This beam spans a bench robot's two columns and houses the drive of its head. Coordinates: x from the machine's middle, y rearward, z above the bench.

- Columns: inner faces x ±217.5. M5 bolts at y 146, z 359/463 and y 183, z 361/461; dowel holes, 4 mm, y 179, z 369/453.
- Two size-15 rails, 402 long: z 379.5 and 442.5, middle x 4, seats y 173.
- NEMA 23 motor from behind, 56 long: axis x 188, z 411, flange y 182.
- Belt idler: x -187, z 411, on a flat at y 187; pulleys reach forward to y 154.
- The carriage reaches forward 40.5 to 47.5 mm above and below z 411.
- A cable carrier lies on top at y 221, on M3 screws at x -145 and -137; its cables enter at x -182.
- The idler's slide bears on a 5 mm post at x -203.5, z 411, and is locked by M4 screws from behind at x -205, z 402.5/419.5.
- Home sensor: on the same flat, x -165.5, M3 screws at z 401/420; its lead leaves rearward by a 12 mm hole between them.
- End blocks, 8 mm thick, stand on the rail seats against the columns: M3 screws at x ±213.5, z 377/445.
- A rear cover lies on y 241: M3 screws at x -200, 0 and 200, z 366/456.

Head and tool weigh 10 kg and twist the beam forward with 10 N m. The tool, 137 mm ahead of the rail seats, may sink 0.05 mm. 400 a year.

The section is the same along the whole span, so I extrude it in 6063 and mill only the rail seats, motor pocket, ends and holes. It is 103 mm deep and 114 high, open to the front for the carriage.

- **Drive:** a channel 30 mm wide holds the belt, with a 7 mm web under it. Each rail lies against a milled shoulder. The motor sits in a pocket 59 mm wide and ends 3 mm inside the rear edge.
- **Bending:** the webs behind the rails alone give 98 x 435³ / (48 x 69,000 x 948,000) = 0.003 mm.
- **Twist:** two closed cells at the rear, top and bottom, carry it. With the head in the middle the beam turns 5,000 x 217 / (26,000 x 240,000) = 0.00017 rad, and the tool sinks about 0.024 mm.
- **Cables:** 20 mm holes lead them down through the upper cell.
- **Ends:** threads and reamed holes sit in solid parts of the section.

CAD program (CadQuery, mm):

```python
"""Beam."""

import math
import cadquery as cq

CHANNEL, WEB = 30, 7  # the belt's channel: its width, and the wall under its floor, which is the drive plane
KEEL = 20  # half the width of the rib in which the channel lies
MOTOR_FACE, RAIL_SEAT, RAIL_SHOULDER = 5, 14, 16  # heights over the drive plane; the motor is sunk in, so that the belt pulls 11 from its flange
RAIL_GAUGE = 63
RAIL_W = 15
RAIL_PITCH = 40
LONG_RAIL_HOLES = [(k - 4.5) * RAIL_PITCH for k in range(10)]
MOTOR_BOLTS = 47.14
DEEP_MOTOR_POCKET = (59, 8.5)
PILOT_BORE, PILOT_LEAD = 38.2, 0.5
BELT_PITCH = 3
PULLEY_TEETH = 20
LONG_BELT = 810
LONG_SPAN = (LONG_BELT - PULLEY_TEETH * BELT_PITCH) / 2
POST_AT = 16.5
POST_D = 5
LOCK_AT = [(18, -8.5), (18, 8.5)]
JAW_BACK = 1
FLAG_T = 1
SENSOR_EARS = 19
SENSOR_LANE = JAW_BACK - FLAG_T / 2
LONG_SENSOR_AT = 353.5
LEAD_HOLE = 12
WIDTH = 485
COLUMN_T = 25
INNER = WIDTH / 2 - COLUMN_T  # the columns' inner faces
BEAM_Z, BEAM_HALF, BEAM_FRONT, BEAM_REAR, BEAM_LIP, BEAM_CHAMFER = 411, 57, 138, 241, 49, 1.5
BEAM_BOLTS = [(y, BEAM_Z + side * z) for y, z in ((146, 52), (183, 50)) for side in (-1, 1)]
BEAM_DOWELS = [(179, BEAM_Z + side * 42) for side in (-1, 1)]
BEAM_SEAM, SEAM_W, SEAM_DEPTH = 165, 1, 0.5  # a fine vee groove runs along the beam's top, and another along its underside
X_PLANE, X_MOTOR, BEAM_BACK = 187, 188, 184
BEAM_WALL, BEAM_BOSS, BEAM_BAY, BEAM_CELL_WALL, BEAM_CELL = 6, 48.3, 32, 3, (189, 236)
STOCK_SCREWS = (-34, 34)
STOCK_T = 8
STOCK_X = INNER - STOCK_T / 2
BACK_SCREWS = [(x, BEAM_Z + side * 45) for x in (-200, 0, 200) for side in (-1, 1)]
DROP_HOLE, DROP_X = 20, -182  # where the carrier's cables enter the beam
X_BLOCKS_SHIFT = -4
CARRIER_Y = 221
CARRIER_FIXED = -150
CARRIER_SCREWS = (5, 13)  # from the carrier's fixed end
PITCH = {3: 0.5, 4: 0.7, 5: 0.8, 6: 1}
CLEAR = {3: 3.4, 4: 4.5, 5: 5.5, 6: 6.6}
LEAD_IN, DRILL_POINT = 0.3, 140
UP, DOWN, LEFT, RIGHT, FORE, AFT = (0, 0, 1), (0, 0, -1), (-1, 0, 0), (1, 0, 0), (0, -1, 0), (0, 1, 0)
X_KIT = cq.Plane(origin=(X_MOTOR, X_PLANE, BEAM_Z), xDir=LEFT, normal=FORE)


def pilot(kind, d, depth, through):
    """Diameter and full depth of the drill that opens these holes."""
    core = {"tap": d - PITCH.get(d, 0), "ream": d - 0.15, "drill": d}[kind]
    return round(core, 2), depth + (0 if through else {"tap": 3 * PITCH.get(d, 0), "ream": 1, "drill": 0}[kind])


def point_length(d):
    return d / 2 / math.tan(math.radians(DRILL_POINT / 2))


def hole_cutters(kind, d, depth, way, at, through):
    """Cutters for equal holes that go in along way from the given points."""
    r, (core, full) = d / 2, pilot(kind, d, depth, through)
    mouth = [(r + LEAD_IN, 0), (r, -LEAD_IN)] if kind == "ream" else [(r, 0)]
    wall = full if kind == "ream" else depth
    if through:
        floor = [(0, -wall)]
    else:
        floor = [(core / 2, -wall)] * (wall < full) + [(core / 2, -full), (0, -full - point_length(core))]
    cutter = (
        cq.Workplane("XZ")
        .polyline([(0, 0), *mouth, (r, -wall), *floor])
        .close()
        .revolve(360, (0, 0, 0), (0, 1, 0))
        .val()
    )
    return [cutter.moved(cq.Plane(origin=p, normal=-cq.Vector(way)).location) for p in at]


def tapped(thread, depth, way, at, through=False):
    return hole_cutters("tap", thread, depth, way, at, through)


def drilled(d, depth, way, at):
    return hole_cutters("drill", d, depth, way, at, True)


def cleared(thread, depth, way, at):
    return drilled(CLEAR[thread], depth, way, at)


def reamed(d, depth, way, at, through=False):
    return hole_cutters("ream", d, depth, way, at, through)


def moved(frame, table):
    """A table of holes, taken from a kit's frame into its piece."""
    return {name: [cutter.moved(frame.location) for cutter in cutters] for name, cutters in table.items()}


def square(x, y):
    return [(a * x / 2, b * y / 2) for a in (-1, 1) for b in (-1, 1)]


# What the axis needs in its drive plane
KIT_HOLES = {
    "motor": tapped(4, RAIL_SEAT - MOTOR_FACE, DOWN, [(x, y, RAIL_SEAT) for x, y in square(MOTOR_BOLTS, MOTOR_BOLTS)], True),
    "lock": cleared(4, WEB, UP, [(LONG_SPAN + x, y, -WEB) for x, y in LOCK_AT]),  # the idler's slide is locked from behind, under the rear cover
    "post": reamed(POST_D, WEB, DOWN, [(LONG_SPAN + POST_AT, 0, 0)], True),
    "sensor": tapped(3, WEB, DOWN, [(LONG_SENSOR_AT, SENSOR_LANE + side * SENSOR_EARS / 2, 0) for side in (-1, 1)], True),
    "sensor lead": drilled(LEAD_HOLE, WEB, DOWN, [(LONG_SENSOR_AT, SENSOR_LANE, 0)]),
    "rail": tapped(3, 7.5, DOWN, [(X_MOTOR + X_BLOCKS_SHIFT + x, side * RAIL_GAUGE / 2, RAIL_SEAT) for side in (-1, 1) for x in LONG_RAIL_HOLES]),
}
BEAM_HOLES = {
    **moved(X_KIT, KIT_HOLES),
    "end block": tapped(3, 7.5, AFT, [(side * STOCK_X, X_PLANE - RAIL_SEAT, BEAM_Z + z) for side in (-1, 1) for z in STOCK_SCREWS]),
    "back": tapped(3, BEAM_REAR - BEAM_CELL[1], FORE, [(x, BEAM_REAR, z) for x, z in BACK_SCREWS], True),
    "carrier": tapped(3, BEAM_CELL_WALL, DOWN, [(CARRIER_FIXED + x, CARRIER_Y, BEAM_Z + BEAM_HALF) for x in CARRIER_SCREWS], True),
    "drop": drilled(DROP_HOLE, BEAM_HALF - BEAM_BAY, DOWN, [(DROP_X, CARRIER_Y, BEAM_Z + BEAM_HALF)]),
    "left bolts": tapped(5, 14.5, RIGHT, [(-INNER, y, z) for y, z in BEAM_BOLTS]),
    "right bolts": tapped(5, 14.5, LEFT, [(INNER, y, z) for y, z in BEAM_BOLTS]),
    "left dowels": reamed(4, 8, RIGHT, [(-INNER, y, z) for y, z in BEAM_DOWELS]),
    "right dowels": reamed(4, 8, LEFT, [(INNER, y, z) for y, z in BEAM_DOWELS]),
}


def face_of(outline):
    """A sketch of an outline whose corners may carry a fillet radius."""
    points = [corner[:2] for corner in outline]
    sketch = cq.Sketch().polygon(points + points[:1])
    for u, v, *radius in outline:
        if radius:
            sketch = sketch.reset().vertices(cq.NearestToPointSelector((u, v, 0))).fillet(radius[0])
    return sketch.reset()


def mirrored(half, about=0):
    """An outline from its half, mirrored in v = about."""
    return [(u, about - v, *rest) for u, v, *rest in half] + [(u, about + v, *rest) for u, v, *rest in reversed(half)]


def beam_section():
    """The extrusion's outline, in (y, z)."""
    seat, shoulder, edge, roof = X_PLANE - RAIL_SEAT, X_PLANE - RAIL_SHOULDER, (RAIL_GAUGE + RAIL_W) / 2, BEAM_HALF - BEAM_WALL
    half = [
        (X_PLANE, CHANNEL / 2), (seat, CHANNEL / 2), (seat, edge), (shoulder, edge), (shoulder, roof, 1),
        (BEAM_FRONT + 14, roof, 2), (BEAM_FRONT + 12, BEAM_BOSS, 2), (BEAM_FRONT + 4, BEAM_BOSS),
        (BEAM_FRONT + 3, BEAM_LIP), (BEAM_FRONT, BEAM_LIP), (BEAM_FRONT, BEAM_HALF - BEAM_CHAMFER), (BEAM_FRONT + BEAM_CHAMFER, BEAM_HALF),
        (BEAM_SEAM - SEAM_W / 2, BEAM_HALF), (BEAM_SEAM, BEAM_HALF - SEAM_DEPTH), (BEAM_SEAM + SEAM_W / 2, BEAM_HALF),
        (BEAM_REAR, BEAM_HALF, 1), (BEAM_REAR, BEAM_BAY, 1), (BEAM_BACK, BEAM_BAY, 1), (BEAM_BACK, KEEL, 1), (X_PLANE + WEB, KEEL, 2),
    ]
    return mirrored(half, BEAM_Z)


beam = cq.Workplane("YZ", origin=(-INNER, 0, 0)).placeSketch(face_of(beam_section())).extrude(2 * INNER)

# The two closed cells
cell_y, cell_z = sum(BEAM_CELL) / 2, (BEAM_BAY + BEAM_HALF) / 2
cells = (
    cq.Workplane("YZ", origin=(-INNER, 0, 0))
    .pushPoints([(cell_y, BEAM_Z + side * cell_z) for side in (-1, 1)])
    .rect(BEAM_CELL[1] - BEAM_CELL[0], BEAM_HALF - BEAM_BAY - 2 * BEAM_CELL_WALL)
    .extrude(2 * INNER)
    .edges("|X")
    .fillet(2)
)
beam = beam.cut(cells)

# The pocket in which the motor is sunk, open to the beam's end
pocket_width, pocket_radius = DEEP_MOTOR_POCKET
motor_pocket = (
    cq.Workplane("XY", origin=(X_MOTOR - pocket_width / 2, X_PLANE - MOTOR_FACE, BEAM_Z))
    .box(pocket_width + 10, MOTOR_FACE + WEB, pocket_width, centered=(False, False, True))
    .edges("|Y")
    .fillet(pocket_radius)
)
beam = beam.cut(motor_pocket)

# The seat of the motor's pilot in the channel's walls, with its lead-in
radius = PILOT_BORE / 2
pilot_bore = (
    cq.Workplane("XY", origin=(X_MOTOR, X_PLANE, BEAM_Z))
    .polyline([
        (0, -MOTOR_FACE), (radius + PILOT_LEAD, -MOTOR_FACE), (radius, -MOTOR_FACE - PILOT_LEAD),
        (radius, -RAIL_SEAT), (0, -RAIL_SEAT),
    ])
    .close()
    .revolve(360, (0, 0, 0), (0, 1, 0))
)
beam = beam.cut(pilot_bore)

cutters = [cutter for holes in BEAM_HOLES.values() for cutter in holes]
result = beam.cut(cq.Workplane("XY").newObject(cutters))
```
